A wafer-handling cabinet needs a blank plate for its name, high on the front, 20 a year. It sits on an aluminium beam whose front face is 80 mm high with 2 mm rounded edges, starting 5 mm to the left of the joint where the beam meets a corner post with a flush face; 2 mm below the beam begins a panel that must still come off forwards. Nothing loads the plate but its own weight and a weekly wipe with dilute alcohol, in a clean room at 20 to 24 °C.

A flat blank is enough here, since the plate carries no load. It is 200 × 80 × 2 mm: the height matches the beam, so the plate covers the face from top to bottom and stays clear of the removable panel below.

The plate weighs 200 × 80 × 2 mm × 1.19 g/cm³ = 38 g, or 0.37 N. Glue on the beam's flat, about 195 × 76 mm, holds that easily, so the plate has no screw holes to collect dirt. Its corners have a 1 mm radius, which takes off the sharp points that a wiping cloth would catch.

Acrylic sheet cuts cleanly by laser, and 20 a year need no tooling. Alcohol can craze acrylic where cutting has left stress at the edge, so a cut sample should go through repeated wipes before the material is settled.

CAD program (FreeCAD, mm):

```python
"""Name plate."""

import FreeCAD as App
import Part
from FreeCAD import Vector

NAME_PLATE = (200, 80, 2)


def span(extent):
    return extent[1] - extent[0]


def about(size):
    return (-size / 2, size / 2)


def block(xs, ys, zs, r=0):
    """A block; r rounds its edges along z."""
    box = Part.makeBox(span(xs), span(ys), span(zs), Vector(xs[0], ys[0], zs[0]))
    if not r:
        return box
    upright = [e for e in box.Edges if e.BoundBox.ZLength > span(zs) / 2]
    return box.makeFillet(r, upright)


result = block(about(NAME_PLATE[0]), about(NAME_PLATE[1]), (0, NAME_PLATE[2]), r=1)
Part.show(result)
```
